- Frame of a SCARA robot's outer arm. Datum: elbow axis, and the elbow reducer's seat as height 0.
- Reducer below: pilot 56, flange 93, eight M5 on 82 mm. Motor above, at +9: pilot 50, four M4 on 70.
- Shaft axis at 275 mm. Lower nut bearing at +17: bore 56, flange 72, six M4 on 64. Upper nut plate at +74: M4 at 226 and 250, 4 mm dowels at 238, ±41.
- Belt plates, M4: 125.4 ±13 and 189.8 ±13, by ±45, at +62; 68.9 ±13, by ±26.5, at +32.
- Drive frame, M4: 3, 80 and 157, by ±45, at +62.
- Stop buffer below, at +4.6: M5 at 96.5 and 125.5, ±49.
- The inner arm's top passes at -11, and the heads of its two stop bolts, 16 mm across and 66 mm from the elbow axis, at -1.
- Loads: 6 kg at the shaft, 56 N m at the elbow, 4.6 kN on the buffer's lug 66 mm out.
- Vacuum ejector on the -y wall: two M3 at 149, at +16 and +34.
- Covers close it above and under the nose. Upper: M4 from both sides at 40 and 270, at +61. Lower: M3 from below at 165 and 232, ±30, at +4. 3,000 a year.

Nearly everything in this arm stands on one floor at different heights, so I make the floor, its posts and a surrounding wall in one piece. At 3,000 a year, die casting in A380 forms all the posts at once; milling a 399 mm long tub from solid would turn most of the block into chips.

Floor and walls are 4 mm, with 1.5° of draft on the walls. Thin ribs tie the tall posts to the wall, because belts pull on them sideways. Only seats, post tops, buffer recess and holes are machined.

The elbow has a 9 mm web between reducer and motor. Both pilots are bored in one set-up, since the motor's shaft drives the reducer directly. A skirt round the reducer's flange reaches 8 mm below its seat, 3 mm clear of the inner arm.

The buffer's M5 threads run 10.4 mm deep into bosses, about two diameters, to take the stop's blow.

The part in build123d (millimetres):

```python
"""Second (outer) arm. Heights count from the robot's mounting face: the elbow reducer's seat, the brief's height 0, is at z = 262."""

import math
from collections import namedtuple
from functools import cache
from build123d import *

UP = (0, 0, 1)
DOWN = (0, 0, -1)
PITCH = {3: 0.5, 4: 0.7, 5: 0.8, 6: 1, 8: 1.25, 10: 1.5}  # ISO 261 coarse
CLEARANCE = {3: 3.4, 4: 4.5, 5: 5.5, 6: 6.6, 8: 9, 10: 11}  # ISO 273 medium
TAP_DRILL = {3: 2.5, 4: 3.3, 5: 4.2, 6: 5, 8: 6.8, 10: 8.5}
DRILL_POINT = 140
LEAD_IN = 0.5
Holes = namedtuple("Holes", "kind d spots way depth blind", defaults=[False])


def polar(radius, angle, x=0):
    return (x + radius * math.cos(math.radians(angle)), radius * math.sin(math.radians(angle)))


def bolt_circle(d, count, start=0, x=0):
    return [polar(d / 2, start + 360 * k / count, x) for k in range(count)]


def grid(xs, ys):
    return [(x, y) for x in xs for y in ys]


def both(size, about=0):
    return (about - size, about + size)


def level(spots, z):
    return [(x, y, z) for x, y in spots]


def lean(length, angle):
    return length * math.tan(math.radians(angle))


ARM2_LENGTH = 275
STOCK = 0.6
ROOT_R = 1.5
Reducer = namedtuple("Reducer", "flange flange_t body length circle pilot output output_circle screw cup seal motor_gap")
SIZE20 = Reducer(93, 9, 72, 38, 82, 56, 54, 42, 5, 51, 60, 9)
REDUCER_BOLTS = 8
REDUCER_CLOCK = 22.5
REDUCER_PILOT = 3
SEAL_GROOVE = 1.2
SEAL_WIDTH = 2
Frame = namedtuple("Frame", "square corners flange_t pilot pilot_t circle screws shaft shaft_length rotor")
FRAME60 = Frame(60, 80, 7, 50, 3, 70, 4, 14, 30, 30)
MOTOR_SEAL_D = FRAME60.pilot + 2 * SEAL_WIDTH  # an O-ring round the elbow motor's pilot keeps the grease in
LONG_DRAFT = 0.7
ELBOW_FACE = 224
COVER_WALL = 2.5
ARM2_REAR_R, ARM2_NOSE_R, ARM2_NOSE_X, ARM2_SIDE_R = 63, 59, 277, 2000
ARM2_BOTTOM, ARM2_PARTING, ARM2_RIM, ARM2_DRAFT, ARM2_EDGE = 266, 315, 318, 1.5, 7
ARM2_WALL, RIB, ARM2_FLOOR, ELBOW_SEAT = 4, 3, 270, ELBOW_FACE + SIZE20.length
SKIRT_R, SKIRT_BOTTOM, ELBOW_SPOT, ELBOW_MOTOR_FACE = 51, 254, 16, ELBOW_SEAT + SIZE20.motor_gap
HOOD_INSET = 4.4
HOOD_DRAFT = 2.5
HOOD_BOTTOM = 315
HOOD_LUGS, HOOD_LUG, HOOD_LUG_Z, HOOD_LUG_TOP = grid((40, 270), both(1)), (10, 16), 323, 329  # x and side; width and reach from the outside
RIB_TOP, COAT = HOOD_BOTTOM - 2, 0.1
BLUE_SCREWS = grid((165, 232), both(30))
EJECTOR_X = 149
EJECTOR_Z = 287
EJECTOR_SCREWS = both(9)
BUFFER_X = 111
BUFFER_LENGTH = 70
BUFFER_CORNER = 10
BACKING_WIDTH = 113
BACKING_PLAY = 0.25
BACKING_SEAT = ARM2_BOTTOM + STOCK
BUFFER_SCREWS, BUFFER_BOSS = grid(both(14.5, BUFFER_X), both(49)), (10, 7)
BELT_PITCH = 3
Belt = namedtuple("Belt", "small large length width z")
LIFT_BELT, ROLL_BELT_1, ROLL_BELT_2 = Belt(30, 54, 426, 9, 310.5), Belt(20, 75, 390, 9, 277), Belt(20, 80, 330, 15, 291)


def belt_centres(belt):
    straight = belt.length - (belt.small + belt.large) * BELT_PITCH / 2
    step = (belt.large - belt.small) * BELT_PITCH / math.pi
    return round((straight + math.sqrt(straight ** 2 - 2 * step ** 2)) / 4, 1)


IDLER_X = ARM2_LENGTH - belt_centres(ROLL_BELT_2)
ROLL_MOTOR_X = IDLER_X - belt_centres(ROLL_BELT_1)
LIFT_MOTOR_X = ARM2_LENGTH - belt_centres(LIFT_BELT)
PLATE_SLOT_X = 13
DECK, DECK_Y, LOW_DECK, LOW_DECK_Y, POST_D = 324, 45, 294, 26.5, 8
DECK_POSTS = grid((*both(PLATE_SLOT_X, LIFT_MOTOR_X), *both(PLATE_SLOT_X, IDLER_X)), both(DECK_Y))
LOW_POSTS = grid(both(PLATE_SLOT_X, ROLL_MOTOR_X), both(LOW_DECK_Y))
NUT_SEAT = 56
NUT_FLANGE = 72
NUT_CIRCLE = 64
SPLINE_SEAT = 279
SCREW_SEAT = 336
TOWER_X = 238
TOWER_Y = 41
TOWER_SPAN = 24
TOWER_SCREWS, TOWER_DOWELS = grid(both(TOWER_SPAN / 2, TOWER_X), both(TOWER_Y)), grid([TOWER_X], both(TOWER_Y))
SIDE_X = 80
SIDE_TABS = (-77, 0, 77)
SIDE_POSTS = grid([SIDE_X + x for x in SIDE_TABS], both(DECK_Y))


def side_arc_centre():
    """Centre of the second arm's flank on +y, which touches the rear and the nose circle."""
    rear, nose = ARM2_SIDE_R - ARM2_REAR_R, ARM2_SIDE_R - ARM2_NOSE_R
    x = (rear ** 2 - nose ** 2 + ARM2_NOSE_X ** 2) / (2 * ARM2_NOSE_X)
    return Vector(x, -math.sqrt(rear ** 2 - x ** 2))


def flank_face(x, side, z, inset, angle):
    """The plane that touches a flank of the second arm, which lies so far inside its plan and leans out by the angle."""
    centre = side_arc_centre()
    turn = math.asin((x - centre.X) / ARM2_SIDE_R)
    out = Vector(math.sin(turn), side * math.cos(turn))
    spot = Vector(centre.X, side * centre.Y, z) + out * (ARM2_SIDE_R - inset + lean(z - ARM2_PARTING, angle))
    return Plane(spot, (-out.Y, out.X, 0), out - Vector(0, 0, lean(1, angle)))


EJECTOR_FACE = flank_face(EJECTOR_X, -1, EJECTOR_Z, 0, ARM2_DRAFT)
HOOD_SEATS = [flank_face(x, side, HOOD_LUG_Z, HOOD_INSET, -HOOD_DRAFT) for x, side in HOOD_LUGS]
LUG_FACES = [seat.offset(-COVER_WALL - COAT) for seat in HOOD_SEATS]
ELBOW_BOLTS = bolt_circle(SIZE20.circle, REDUCER_BOLTS, REDUCER_CLOCK)
MOTOR60_BOLTS = bolt_circle(FRAME60.circle, 4, 45)
NUT_BOLTS = bolt_circle(NUT_CIRCLE, 6, 30, ARM2_LENGTH)
ARM2_HOLES = [Holes("drill", CLEARANCE[5], level(ELBOW_BOLTS, ELBOW_SEAT), UP, SIZE20.motor_gap + STOCK),
              Holes("tap", 4, level(MOTOR60_BOLTS, ELBOW_SEAT), UP, SIZE20.motor_gap + STOCK),
              Holes("tap", 4, level(NUT_BOLTS, ARM2_BOTTOM), UP, SPLINE_SEAT - ARM2_BOTTOM + STOCK),
              Holes("tap", 3, level(BLUE_SCREWS, ARM2_BOTTOM), UP, 5, True),
              Holes("tap", 5, level(BUFFER_SCREWS, BACKING_SEAT), UP, ARM2_FLOOR + BUFFER_BOSS[1] - BACKING_SEAT),
              Holes("tap", 4, level([*DECK_POSTS, *SIDE_POSTS], DECK), DOWN, 9, True),
              Holes("tap", 4, level(LOW_POSTS, LOW_DECK), DOWN, 9, True),
              Holes("tap", 4, level(TOWER_SCREWS, SCREW_SEAT), DOWN, 9, True),
              Holes("ream", 4, level(TOWER_DOWELS, SCREW_SEAT), DOWN, 6, True),
              Holes("tap", 3, [tuple(EJECTOR_FACE.from_local_coords((0, y, 0))) for y in EJECTOR_SCREWS], tuple(-EJECTOR_FACE.z_dir), ARM2_WALL + 0.5),
              *(Holes("tap", 4, [tuple(face.origin)], tuple(-face.z_dir), 8.5) for face in LUG_FACES)]


def round_sketch(d, spots=((0, 0),)):
    with BuildSketch() as sketch:
        with Locations(*spots):
            Circle(d / 2)
    return sketch.sketch


def box_sketch(x0, x1, y0, y1, radius=0):
    with BuildSketch() as sketch:
        with Locations(((x0 + x1) / 2, (y0 + y1) / 2)):
            Rectangle(abs(x1 - x0), abs(y1 - y0))
        if radius:
            fillet(sketch.vertices(), radius)
    return sketch.sketch


def window_sketch(width, height, spots=((0, 0),), radius=0):
    with BuildSketch() as sketch:
        with Locations(*spots):
            Rectangle(width, height)
        if radius:
            fillet(sketch.vertices(), radius)
    return sketch.sketch


def slot_sketch(start, end, width):
    along = Vector(end) - Vector(start)
    with BuildSketch() as sketch:
        with Locations(Vector(start) + along / 2):
            SlotCenterToCenter(along.length, width, rotation=math.degrees(math.atan2(along.Y, along.X)))
    return sketch.sketch


def polygon_sketch(points):
    area = sum(a[0] * b[1] - b[0] * a[1] for a, b in zip(points, [*points[1:], points[0]]))
    with BuildSketch() as sketch:
        Polygon(*(points if area > 0 else points[::-1]), align=None)
    return sketch.sketch


def pad(sketch, start, end, draft=0, plane=Plane.XY, mode=Mode.ADD):
    """Extrudes a sketch from one level of the plane to another; with draft it narrows on the way."""
    faces = [plane.offset(start) * face for face in sketch.faces()]
    way = plane.z_dir * math.copysign(1, end - start)
    faces = [face if face.normal_at().dot(way) > 0 else -face for face in faces]
    return extrude(faces, abs(end - start), dir=way, taper=draft, mode=mode)


def pocket(sketch, start, end, draft=0, plane=Plane.XY):
    return pad(sketch, start, end, draft, plane, Mode.SUBTRACT)


def cast_pad(sketch, start, end, angle, mode=Mode.ADD):
    """An upright pad whose drafted sides are true planes and cones, which fillets can run along."""
    for outline in sketch.faces():
        with BuildPart(mode=Mode.PRIVATE) as prism:
            pad(outline, start, end)
            draft([face for face in prism.faces() if abs(face.normal_at().Z) < 0.5], Plane((0, 0, start), z_dir=UP if end > start else DOWN), angle)
        add(prism.part, mode=mode)


def sharp_edges(part, inside=True):
    """The edges at which a solid's faces meet in an inside corner, or else in an outside one."""
    sides = {}
    for face in part.faces():
        for edge in face.edges():
            sides.setdefault(edge, []).append(face.normal_at(edge.position_at(0.5)))
    turns = {edge: normals[0].cross(normals[-1]).dot(edge.tangent_at(0.5)) for edge, normals in sides.items()}
    return [edge for edge, turn in turns.items() if (-turn if inside else turn) > 0.2]


def chamfered(corners):
    """A turned outline of (radius, z) corners; a third number breaks that corner."""
    points = []
    for before, corner, after in zip([corners[-1], *corners], corners, [*corners[1:], corners[0]]):
        if len(corner) == 2:
            points.append(corner)
            continue
        for other in (before, after):
            share = corner[2] / math.dist(corner[:2], other[:2])
            points.append(tuple(a + (b - a) * share for a, b in zip(corner[:2], other[:2])))
    return points


def turned(corners, x=0, mode=Mode.ADD):
    return revolve(Pos(x, 0) * (Plane.XZ * polygon_sketch(chamfered(corners))), Axis((x, 0, 0), UP), mode=mode)


def pilot_drill(holes):
    """Diameter of the drill that comes first, and the depth of its full diameter."""
    d = {"drill": holes.d, "tap": TAP_DRILL.get(holes.d), "ream": holes.d - (0.2 if holes.d < 13 else 0.25)}[holes.kind]
    beyond = {"drill": 0, "tap": 3 * PITCH.get(holes.d, 0), "ream": 1}[holes.kind]
    return d, holes.depth + beyond * holes.blind


def drilled(*sets):
    for holes in sets:
        d, depth = pilot_drill(holes)
        outline = [(0, -0.5), (holes.d / 2, -0.5), (holes.d / 2, holes.depth)]
        outline += [(d / 2, holes.depth), (d / 2, depth), (0, depth + lean(d / 2, 90 - DRILL_POINT / 2))] if holes.blind else [(0, depth)]
        hole = turned(outline, mode=Mode.PRIVATE)
        with Locations(*(Plane(spot, z_dir=holes.way) for spot in holes.spots)):
            add(hole, mode=Mode.SUBTRACT)


def bored(d, mouth, floor, x=0, lead_in=LEAD_IN):
    """A machined seat with a lead-in at its mouth."""
    inward = math.copysign(lead_in, floor - mouth)
    turned([(0, mouth), (d / 2 + lead_in, mouth), (d / 2, mouth + inward), (d / 2, floor), (0, floor)], x, Mode.SUBTRACT)


def second_arm_plan(inset):
    centre = side_arc_centre()
    rear, nose = (hub + (hub - centre).normalized() * (r - inset) for hub, r in ((Vector(), ARM2_REAR_R), (Vector(ARM2_NOSE_X, 0), ARM2_NOSE_R)))
    with BuildSketch() as plan:
        with BuildLine():
            ThreePointArc(rear, (inset - ARM2_REAR_R, 0), (rear.X, -rear.Y))
            ThreePointArc(nose, (ARM2_NOSE_X + ARM2_NOSE_R - inset, 0), (nose.X, -nose.Y))
            for side in both(1):
                ThreePointArc((rear.X, side * rear.Y), (centre.X, side * (centre.Y + ARM2_SIDE_R - inset)), (nose.X, side * nose.Y))
        make_face()
    return plan.sketch


def second_arm_room():
    with BuildPart() as room:
        cast_pad(second_arm_plan(ARM2_WALL), ARM2_RIM, ARM2_FLOOR, ARM2_DRAFT)
        for x, y in [*DECK_POSTS, *SIDE_POSTS, *TOWER_DOWELS]:  # ribs tie the posts to the wall
            pocket(slot_sketch((x, y), (x, math.copysign(70, y)), RIB + 1.5), ARM2_FLOOR, RIB_TOP, 1.2)
    return room.part


def hood_lug(face):
    """A rib on the wall, whose head stands inside the hood and takes one of its side screws."""
    (width, reach), inset = HOOD_LUG, HOOD_INSET + COVER_WALL
    seat = Plane((face.origin.X, face.origin.Y, 0), face.x_dir, UP)
    with BuildPart() as lug:
        pad(box_sketch(*both(width / 2), ARM2_WALL / 3 - inset, reach - inset, 2), ARM2_FLOOR, HOOD_LUG_TOP, LONG_DRAFT, seat)
        pocket(box_sketch(*both(width), RIB_TOP - HOOD_LUG_Z, reach), 0, reach, plane=face)
        fillet(sharp_edges(lug.part), 1)
    return lug.part


def motor_pad_sketch():
    with BuildSketch() as motor_pad:
        add(round_sketch(SIZE20.flange + 1))
        add(round_sketch(2 * POST_D + 1, SIDE_POSTS[:2]), mode=Mode.SUBTRACT)
        fillet(motor_pad.vertices().filter_by(lambda v: abs(v.Y) > 1 and math.hypot(v.X, v.Y) > SIZE20.flange / 2 + 0.4), 3)
    return motor_pad.sketch


def tower_sketch():
    """Two rows of posts with webs between them carry the screw nut's plate."""
    with BuildSketch() as towers:
        add(round_sketch(POST_D + 1, TOWER_SCREWS + TOWER_DOWELS))
        add(window_sketch(TOWER_SPAN, RIB + 0.5, TOWER_DOWELS))
        fillet(towers.vertices().filter_by(lambda v: abs(v.X - TOWER_X) < TOWER_SPAN / 2), ROOT_R + 0.3)
    return towers.sketch


def buffer_sketch(width, grow=0):
    return window_sketch(BUFFER_LENGTH + 2 * grow, width + 2 * grow, [(BUFFER_X, 0)], BUFFER_CORNER + grow)


def second_arm_cores():
    """The two cored holes through the floor."""
    with BuildPart() as cores:
        pad(round_sketch(FRAME60.pilot - 2 * STOCK), ARM2_FLOOR + 1 + STOCK, ELBOW_SEAT - STOCK, 2)
        pad(round_sketch(NUT_SEAT - 2 * STOCK, [(ARM2_LENGTH, 0)]), SPLINE_SEAT + STOCK, ARM2_BOTTOM, 2)
    return cores.part


@cache
def second_arm_casting():
    with BuildPart() as arm:
        pad(second_arm_plan(0), ARM2_PARTING, ARM2_BOTTOM, ARM2_DRAFT)
        pad(second_arm_plan(0), ARM2_PARTING, ARM2_RIM, 3)
        fillet(arm.edges().group_by(Axis.Z)[0], ARM2_EDGE)
        fillet(arm.edges().group_by(Axis.Z)[-1], 2.5)
        add(second_arm_room(), mode=Mode.SUBTRACT)
        add([hood_lug(face) for face in LUG_FACES])
        cast_pad(round_sketch(2 * SKIRT_R), ARM2_BOTTOM, SKIRT_BOTTOM, 2)  # skirt round the elbow reducer
        cast_pad(round_sketch(SIZE20.flange + 2.5), SKIRT_BOTTOM, ELBOW_SEAT - STOCK, 3, Mode.SUBTRACT)
        pad(motor_pad_sketch(), ARM2_FLOOR, ELBOW_MOTOR_FACE + STOCK, 10)
        pad(round_sketch(NUT_FLANGE + 2, [(ARM2_LENGTH, 0)]), ARM2_FLOOR, SPLINE_SEAT + STOCK, 3)
        pad(round_sketch(POST_D, BLUE_SCREWS), ARM2_FLOOR, ARM2_FLOOR + 4.5, 3)
        pad(round_sketch(BUFFER_BOSS[0], BUFFER_SCREWS), ARM2_FLOOR, ARM2_FLOOR + BUFFER_BOSS[1], 3)
        for plan, top in ((round_sketch(POST_D + 1, [*DECK_POSTS, *SIDE_POSTS]), DECK), (round_sketch(POST_D + 1, LOW_POSTS), LOW_DECK), (tower_sketch(), SCREW_SEAT)):
            cast_pad(plan, ARM2_FLOOR, top + STOCK, LONG_DRAFT)
        fillet(sharp_edges(arm.part), ROOT_R)
        cast_pad(round_sketch(5, grid([SIDE_POSTS[0][0]], both(DECK_Y - 0.7))), ELBOW_SEAT - STOCK - ROOT_R, ARM2_FLOOR + 4, 3, Mode.SUBTRACT)  # cores under the rear posts
        fillet(sharp_edges(arm.part), ROOT_R)
        add(second_arm_cores(), mode=Mode.SUBTRACT)
    return arm.part


with BuildPart() as arm:
    add(second_arm_casting())
    pocket(round_sketch(POST_D + 2, [*DECK_POSTS, *SIDE_POSTS]), DECK, DECK + 1)
    pocket(round_sketch(POST_D + 2, LOW_POSTS), LOW_DECK, LOW_DECK + 1)
    pocket(window_sketch(800, 200), SCREW_SEAT, SCREW_SEAT + 1)
    pocket(round_sketch(NUT_FLANGE + 2, [(ARM2_LENGTH, 0)]), SPLINE_SEAT, SPLINE_SEAT + 1)
    pocket(round_sketch(FRAME60.corners + 0.2), ELBOW_MOTOR_FACE, ELBOW_MOTOR_FACE + 1)
    pocket(round_sketch(ELBOW_SPOT, ELBOW_BOLTS), ELBOW_MOTOR_FACE, ELBOW_MOTOR_FACE + 1)
    pocket(round_sketch(SIZE20.flange + 1), ELBOW_SEAT, SKIRT_BOTTOM)
    pocket(buffer_sketch(BACKING_WIDTH, BACKING_PLAY), ARM2_BOTTOM, BACKING_SEAT)
    bored(NUT_SEAT, SPLINE_SEAT, ARM2_BOTTOM, ARM2_LENGTH)
    pocket(round_sketch(MOTOR_SEAL_D), ELBOW_MOTOR_FACE, ELBOW_MOTOR_FACE - SEAL_GROOVE)
    bored(FRAME60.pilot, ELBOW_MOTOR_FACE - SEAL_GROOVE, ELBOW_SEAT, lead_in=0.3)
    bored(SIZE20.pilot, ELBOW_SEAT, ELBOW_SEAT + REDUCER_PILOT + 0.5)
    drilled(*ARM2_HOLES)

result = arm.part
```
